We need the slim middle length of a drone's tail boom, from y 860 to y 1090 mm behind the firewall. At its front the skin is 80 mm wide and runs from z 190 to 290. At its rear it is 53 mm wide, z 203 to 275. The widest line stays at z 238.

It joins a shell at each end. The front one is open, with its inside 1.6 mm under the skin. The rear one brings a straight plug, 8 mm long, that lies 1.7 mm under the skin at the joint.

The rudder's pushrod, 2.5 mm thick, starts inside and has to end up outside. At y 1010 it passes x 16, z 275, just at the skin, climbing about 5° toward the tail. It sways less than 3 mm sideways and is fed in from the tail end. The boom carries the tail's air loads, some tens of newtons. Quantity: five a year.

A tapering closed section could be laid up in a mould, but five a year won't pay for one. I print it in PA12 powder and paint it.

The wall is 1.6 mm. That gives the rear neighbour's plug just over 0.1 mm of play at the joint line, and an 8 mm spigot at my own front end makes the same joint forward. Both plugs are straight while the boom tapers, so the gap opens to about 0.6 mm at the rear plug's tip and 0.7 mm at the front one's. Both are glued with filled epoxy, as a thin glue would not bridge that, so there are no screws or flanges on the outside.

The only opening is for the pushrod. The rod climbs while the deck falls, yet the two meet at only about 8°, so the rod needs close to 30 mm of length just to get through the wall. I cut a slot 76 mm long, centred at y 1010, which also leaves room to feed the rod in from behind. It is 9 mm wide: the rod takes 2.5 mm and the rest covers its sway. The ends are rounded to avoid starting a crack.

The part in FreeCAD (millimetres):

```python
"""Rear boom shell."""

import math
import FreeCAD as App
import Part
from FreeCAD import Vector

FUSELAGE = [
    (6, 55, 174, 276, 10, 9), (60, 61, 171, 285, 7, 4.5), (130, 67, 170, 294, 6, 3.4), (190, 71, 170, 303, 6, 3.3),
    (240, 74, 170, 316, 6, 3.5), (280, 75, 170, 331, 6, 3.8), (316, 76, 170, 347, 6, 4), (380, 75, 173, 350, 6, 4.4),
    (474, 72, 180, 346, 6, 4.4), (560, 67, 182, 330, 6, 4), (624, 62, 183, 307, 6, 3.5), (745, 51, 184, 298, 6, 3),
    (800, 45, 187, 294, 5.5, 3), (960, 34, 196, 283, 4.5, 3), (1120, 25, 205, 274, 4, 3), (1330, 13, 214, 268, 3.5, 3)]
WIDEST_Z = 238
WALL = 1.6
BOOM_JOINT = 860
CONE_START = 1090
SPIGOT, SPIGOT_PLAY = 8, 0.1
ROD_X = 16.5  # x at which the rudder's pushrod passes its exit, midway through its sway
Y, Z = Vector(0, 1, 0), Vector(0, 0, 1)


def case(length, width, height, corner=2):
    """A box with rounded upright edges, standing on z = 0; here it cuts the pushrod's slot."""
    box = Part.makeBox(length, width, height, Vector(-length / 2, -width / 2, 0))
    upright = [e for e in box.Edges if e.BoundBox.ZLength > height / 2]
    return box.makeFillet(corner, upright)


def station(y):
    """The fuselage's sizes at y, on curves through its rows that never overshoot them."""
    k = min(max(sum(row[0] <= y for row in FUSELAGE) - 1, 0), len(FUSELAGE) - 2)

    def slope(i, column):
        pairs = [(FUSELAGE[j], FUSELAGE[j + 1]) for j in (max(i - 1, 0), min(i, len(FUSELAGE) - 2))]
        p, q = ((b[column] - a[column]) / (b[0] - a[0]) for a, b in pairs)
        return 2 * p * q / (p + q) if p * q > 0 else 0

    a, b = FUSELAGE[k], FUSELAGE[k + 1]
    h = b[0] - a[0]
    t = (y - a[0]) / h
    return [(1 + 2 * t) * (1 - t) ** 2 * a[c] + t * (1 - t) ** 2 * h * slope(k, c) + t * t * (3 - 2 * t) * b[c] + t * t * (t - 1) * h * slope(k + 1, c) for c in range(1, 6)]


def hoop(y, depth, sizes=None):
    """The fuselage's outline at y, depth under its skin."""
    half, belly, deck, below, above = sizes or station(y)
    edges = []
    for way, high, power in ((1, deck - WIDEST_Z, above), (-1, WIDEST_Z - belly, below)):
        points = []
        for k in range(25):
            c, s = math.cos(k * math.pi / 24), math.sin(k * math.pi / 24)
            r = (abs(c) ** power + abs(s) ** power) ** (1 / power)
            points.append(Vector(way * (half - depth) * c / r, y, WIDEST_Z + way * (high - depth) * s / r))
        rise = Z * (way * (high - depth) * math.pi / 24)
        curve = Part.BSplineCurve()
        curve.interpolate(Points=points, Parameters=[float(k) for k in range(25)], InitialTangent=rise, FinalTangent=rise * -1)
        edges.append(curve.toShape())
    return Part.Wire(edges)


def hull(y0, y1, depth=0):
    steps = max(round((y1 - y0) / 16), 3)
    return Part.makeLoft([hoop(y0 + (y1 - y0) * k / steps, depth) for k in range(steps + 1)], True, False, False, 8)


def plug(y0, y1, depth):
    """The largest straight plug that lies at least depth under the skin all the way from y0 to y1."""
    sizes = [pick(a, b) for pick, a, b in zip((min, max, min, min, min), station(y0), station(y1))]
    return Part.Face(hoop(y0, depth, sizes)).extrude(Y * (y1 - y0))


def length_of_shell(y0, y1):
    """A length of fuselage with a spigot at its front."""
    room = hull(y0 + 2, y1 + 1, WALL)
    shell = hull(y0, y1).fuse(plug(y0 - SPIGOT, y0 + 1, WALL + SPIGOT_PLAY))
    shell = shell.cut(room)
    return shell.cut(plug(y0 - SPIGOT - 1, y0 + 3, 2 * WALL + SPIGOT_PLAY + 0.2))


def make_rear_boom_shell():
    shell, exit_y = length_of_shell(BOOM_JOINT, CONE_START), 1010
    slot = case(9, 76, 40, 4).translated(Vector(ROD_X, exit_y, WIDEST_Z + 20))
    return shell.cut(slot)  # the rudder's pushrod comes out here


result = make_rear_boom_shell()
Part.show(result)
```
